- Holds a small motor in its housing and lets the belt be fitted and tensioned. Datum: motor axis; y points to the driven pulley.
- Motor: 20 mm square, pilot 15 mm and 1.5 high, four M2 threads on a 16 mm square.
- Housing: a flat seat in a pocket 27 mm wide, ending at y = 22.4 with corners of 3.3 mm radius. It has two M3 threads at y = 16.1, 19 mm apart. On the other side, a wall stands at y = −14.1. In its corners are two round bosses of 2.8 mm radius, centred at y = −13.1, one 13 mm and the other 12.7 mm to the side of the axis.
- Travel from the running position: 2 mm toward the driven pulley to fit the belt, 0.5 mm away from it to take up slack.
- A 3 mm pin on a force gauge, reaching in between the belt's runs, pulls it tight with 10 N.
- The belt runs 12 mm in front of the seat.
- 1,500 a year.

All the functions are holes in one plane, so it is a flat blank: DC01 steel, 2 mm, laser-cut, tumbled and zinc plated. That sheet is stocked in 2 mm; 1.9 would be a special thickness and do no more. The motor's 1.5 mm pilot fits within it.

It is T-shaped. The motor's part is 21.6 mm wide. The foot is 26.6 mm wide and slides in the 27 mm pocket. The pocket's sides guide it only roughly: the plate can turn by nearly 5° in its plane, which puts the motor 1.3 mm aside. The flat seat keeps the motor's shaft parallel to the driven one, and that is what the belt needs.

Two slots, 3.4 mm wide with 2.5 mm of travel, take the M3 screws. They are placed off centre to give the 2 mm one way and 0.5 the other. Fully slack, the foot ends 0.3 mm short of the pocket's end.

A 3.2 mm hole between the slots takes the gauge's pin, on the centre line, so the pull doesn't skew the plate.

The belt's 10 N at 12 mm bends the foot by 120 N mm. Across slots and hole that is about 11 MPa, so the thin sheet is strong enough.

The part in CadQuery (millimetres):

```python
"""Motor plate. Slides in its seat on two slots. Pushed toward the driven pulley, it gives the belt 4 mm of slack, and 2.4 lifts the teeth clear.
A pin in the hole between the belt's runs then pulls it back with 10 N while the screws are tightened."""

import cadquery as cq
from math import pi, sqrt

CLEARANCE = {2: 2.4, 2.5: 2.9, 3: 3.4, 5: 5.5}
CORNER_R = 3.3  # inside corners of milled pockets
WORM_Y = 15
BAY_H = 27
MOTOR_SEAT_H = BAY_H
BELT_PITCH = 2
BELT_TEETH = 70
MOTOR_TEETH, WORM_TEETH = 16, 24
MOTOR_PITCH_R, WORM_PITCH_R = (teeth * BELT_PITCH / (2 * pi) for teeth in (MOTOR_TEETH, WORM_TEETH))
BELT_FREE = (BELT_TEETH - (MOTOR_TEETH + WORM_TEETH) / 2) * BELT_PITCH / 4
BELT_CENTRES = BELT_FREE + sqrt(BELT_FREE**2 - (WORM_PITCH_R - MOTOR_PITCH_R) ** 2 / 2)
MOTOR_Y = WORM_Y - BELT_CENTRES
MOTOR_PILOT_D = 15
MOTOR_SCREW = 2
MOTOR_SCREW_SPAN = 16
MOTOR_PLATE_T, MOTOR_PLATE_W, MOTOR_PLATE_R = 2, 21.6, 2.8  # thickness as the sheet is stocked
MOTOR_FOOT_W, MOTOR_FOOT_PLAY = 8, 0.4
SLACK_TRAVEL, TENSION_TRAVEL, TENSION_HOLE_D = 2, 0.5, 3.2  # toward the driven pulley, away from it; for a force gauge's pin
FOOT_SCREW = 3
FOOT_SCREW_Y = -18.8
FOOT_SCREW_SPAN = 19


def span(x0, x1, y0, y1, radius):
    """A rounded rectangle between its sides, as thick as the plate."""
    return (
        cq.Workplane("XY")
        .box(x1 - x0, y1 - y0, MOTOR_PLATE_T, centered=(True, True, False))
        .edges("|Z")
        .fillet(radius)
        .translate(((x0 + x1) / 2, (y0 + y1) / 2, 0))
    )


MOTOR_HOLES = [(i * MOTOR_SCREW_SPAN / 2, j * MOTOR_SCREW_SPAN / 2) for i in (-1, 1) for j in (-1, 1)]

foot, half = FOOT_SCREW_Y - MOTOR_Y, (MOTOR_SEAT_H - MOTOR_FOOT_PLAY) / 2
slot_y = foot + (TENSION_TRAVEL - SLACK_TRAVEL) / 2

plate = (
    span(-MOTOR_PLATE_W / 2, MOTOR_PLATE_W / 2, -MOTOR_PLATE_W / 2, foot, MOTOR_PLATE_R)
    .union(span(-half, half, foot - MOTOR_FOOT_W, foot + MOTOR_FOOT_W / 2, CORNER_R))
    .pushPoints([(0, 0)])
    .circle(MOTOR_PILOT_D / 2 + 0.1)
    .cutThruAll()
    .pushPoints(MOTOR_HOLES)
    .circle(CLEARANCE[MOTOR_SCREW] / 2)
    .cutThruAll()
    .pushPoints([(-FOOT_SCREW_SPAN / 2, slot_y), (FOOT_SCREW_SPAN / 2, slot_y)])
    .slot2D(SLACK_TRAVEL + TENSION_TRAVEL + CLEARANCE[FOOT_SCREW], CLEARANCE[FOOT_SCREW], 90)
    .cutThruAll()
    .pushPoints([(0, foot)])
    .circle(TENSION_HOLE_D / 2)
    .cutThruAll()
)

result = plate
```
